- Hollow shaft of a servo joint, driving a strain wave gear at 3,030 rpm with up to 2.3 N m. Stations run from its front end.
- Seal lips: a 25 mm seal at about 2 and a 35 mm seal at about 17, both to ISO 6194 (h11, hard track), in grease.
- Gear cam: bore 25, from 4 to 12, six M2 screws on a 30.5 mm circle from the front. It thrusts 107 N either way.
- Front bearing: bore 35, from 22.5 to 27.5; it takes that thrust.
- Rotor: bore 34, from 33.5 to 50.5, bonded, with an M32 x 1 clamp ring 4 mm thick behind it.
- Rear bearing: bore 30, from 55 to 59.
- Brake hub: 30 mm bore over the rear end, seated on the end face at 62.5, four M2 screws on a 26 mm circle.
- A 21 mm tube turns slowly inside, full length.

Two rubber lips run on this shaft, so it needs hard, ground tracks: 42CrMo4, turned from bar, hardened from the nose to past both seals, then ground in one holding with the journals.

The diameters step so that everything slides on from its own end. The tracks are 24.9 and 34.9, inside h11 yet smaller than the cam seat (24.99) and front journal (35.01) behind them, so cam and bearing pass without scratching them. A 25° cone, starting at 23.4, leads the nose into its seal.

The front bearing sits between a 37.5 mm shoulder and a snap ring groove, which take the thrust both ways. The rotor bears on the other side of that shoulder.

The bore is 22, half a millimetre clear of the tube. It widens to 26.5 in the middle to save weight, and stays narrow at the thin nose and the rear M2 threads. Six cam screws share 2.3 N m at 15.25 mm radius, 25 N each.

CAD program (CadQuery, mm):

```python
"""Motor shaft. The solid's z = 0 is its front end, with z to the rear.

The stations in this program count from the joint's output face, 7 mm ahead of that end: take off 7 (SHAFT_AT) to get the brief's.
"""

import math
import cadquery as cq

EDGE, LEAD_IN, PILOT_PLAY, BOND_PLAY, BEARING_GRIP = 0.3, 0.5, 0.03, 0.04, 0.01
PITCH = {2: 0.4, 2.5: 0.45, 3: 0.5, 4: 0.7}
CAM_AT = 11
CAM_W = 8
CAM_SCREWS = 6
CAM_CIRCLE = 30.5
BORE_SEAL = (25, 35, 4)
FRONT_BEARING, FRONT_BEARING_AT = (35, 44, 5), 29.5  # 6707: bore, outside, width
SNAP_RING = (33.7, 38.3, 1.5)
SNAP_GROOVE_W = 1.6
SNAP_GROOVE_AT = FRONT_BEARING_AT - SNAP_GROOVE_W
ROTOR_BORE = 34
ROTOR_AT = 40.5
SHAFT_BORE, SHAFT_AT, SHAFT_END, SHAFT_SHOULDER_D = 22, 7, 69.5, 37.5
BORE_TRACK_D, BORE_TRACK_END, SHAFT_TRACK_D = 24.9, 10.6, 34.9  # within 25 h11 and 35 h11, as ISO 6194 asks
CONE_D, CONE_END = 23.4, 8.6  # a 25 degree cone, smaller than the free lip, leads the nose into the bore seal
CLAMP_THREAD = 32
RELIEF_D = 30.4
RELIEF_AT = 56.3
RELIEF_W = 2
REAR_BEARING, REAR_BEARING_AT = (30, 37, 4), 62  # 6706
SHAFT_ROOM_D, SHAFT_ROOM, SHAFT_ROOM_RAMP = 26.5, (25, 62), 5  # bored out between the tapped ends
SHAFT_THREAD = 5.2  # depth of the M2 holes in both ends
HUB_SCREWS = 4
HUB_CIRCLE = 26

SHOULDER_AT = FRONT_BEARING_AT + FRONT_BEARING[2]
SHAFT_END_PILOT_AT = REAR_BEARING_AT + REAR_BEARING[2]
NOSE_D, FRONT_JOURNAL_D, ROTOR_SEAT_D, REAR_JOURNAL_D = BORE_SEAL[0] - 0.01, FRONT_BEARING[0] + BEARING_GRIP, ROTOR_BORE - BOND_PLAY, REAR_BEARING[0] + BEARING_GRIP
HUB_PILOT_D = REAR_BEARING[0] - PILOT_PLAY
SHAFT = [
    (SHAFT_BORE, SHAFT_AT, EDGE), (CONE_D, SHAFT_AT), (BORE_TRACK_D, CONE_END), (BORE_TRACK_D, BORE_TRACK_END), (NOSE_D, BORE_TRACK_END),
    (NOSE_D, CAM_AT + CAM_W), (SHAFT_TRACK_D, CAM_AT + CAM_W, LEAD_IN), (SHAFT_TRACK_D, FRONT_BEARING_AT), (FRONT_JOURNAL_D, FRONT_BEARING_AT),
    (FRONT_JOURNAL_D, SHOULDER_AT), (SHAFT_SHOULDER_D, SHOULDER_AT), (SHAFT_SHOULDER_D, ROTOR_AT), (ROTOR_SEAT_D, ROTOR_AT),
    (ROTOR_SEAT_D, RELIEF_AT, EDGE), (CLAMP_THREAD, RELIEF_AT), (CLAMP_THREAD, REAR_BEARING_AT, LEAD_IN), (REAR_JOURNAL_D, REAR_BEARING_AT),
    (REAR_JOURNAL_D, SHAFT_END_PILOT_AT), (HUB_PILOT_D, SHAFT_END_PILOT_AT), (HUB_PILOT_D, SHAFT_END, EDGE),
    (SHAFT_BORE, SHAFT_END, EDGE)]
SHAFT_HOLLOW = [
    (SHAFT_BORE, SHAFT_ROOM[1]), (SHAFT_ROOM_D, SHAFT_ROOM[1] - SHAFT_ROOM_RAMP), (SHAFT_ROOM_D, SHAFT_ROOM[0] + SHAFT_ROOM_RAMP), (SHAFT_BORE, SHAFT_ROOM[0])]


def corners(section, origin):
    """A half section as (radius, z) points, with its chamfers cut."""
    spots = [(c[0] / 2, c[1] - origin) for c in section]
    points = []
    for k, spot in enumerate(spots):
        if len(section[k]) == 2:
            points.append(spot)
            continue
        for other in (spots[k - 1], spots[(k + 1) % len(spots)]):
            share = section[k][2] / math.dist(spot, other)
            points.append(tuple(a + (b - a) * share for a, b in zip(spot, other)))
    return points


def turned(points):
    return cq.Workplane("XZ").polyline(points).close().revolve(360, (0, 0), (0, 1))


def ring(bore, outside, width, z):
    return cq.Workplane("XY", origin=(0, 0, z)).circle(outside / 2).circle(bore / 2).extrude(width)


def drill_depth(size, thread):
    """Depth of the tapping hole's full diameter under a thread."""
    return thread + 2 * PITCH[size]


def tapped(size, thread):
    """A blind tapped hole that goes down from z = 0."""
    core, deep = size - PITCH[size], drill_depth(size, thread)
    return turned([
        (0, 0), (size / 2, 0), (size / 2, -thread), (core / 2, -thread), (core / 2, -deep), (0, -deep - 0.3 * core)]).val()


screw_hole = tapped(2, SHAFT_THREAD)
cam_holes = (
    cq.Workplane(cq.Plane((0, 0, CAM_AT + CAM_W - SHAFT_AT), (1, 0, 0), (0, 0, -1)))
    .polarArray(CAM_CIRCLE / 2, 0, 360, CAM_SCREWS)
    .eachpoint(lambda loc: screw_hole.moved(loc), True)
)
hub_holes = (
    cq.Workplane("XY", origin=(0, 0, SHAFT_END - SHAFT_AT))
    .polarArray(HUB_CIRCLE / 2, 45, 360, HUB_SCREWS)
    .eachpoint(lambda loc: screw_hole.moved(loc), True)
)

result = (
    turned(corners(SHAFT + SHAFT_HOLLOW, SHAFT_AT))
    .cut(ring(RELIEF_D, ROTOR_BORE, RELIEF_W, RELIEF_AT - SHAFT_AT))
    .cut(ring(SNAP_RING[0], SHAFT_SHOULDER_D, SNAP_GROOVE_W, SNAP_GROOVE_AT - SHAFT_AT))
    .cut(cam_holes)
    .cut(hub_holes)
)
```
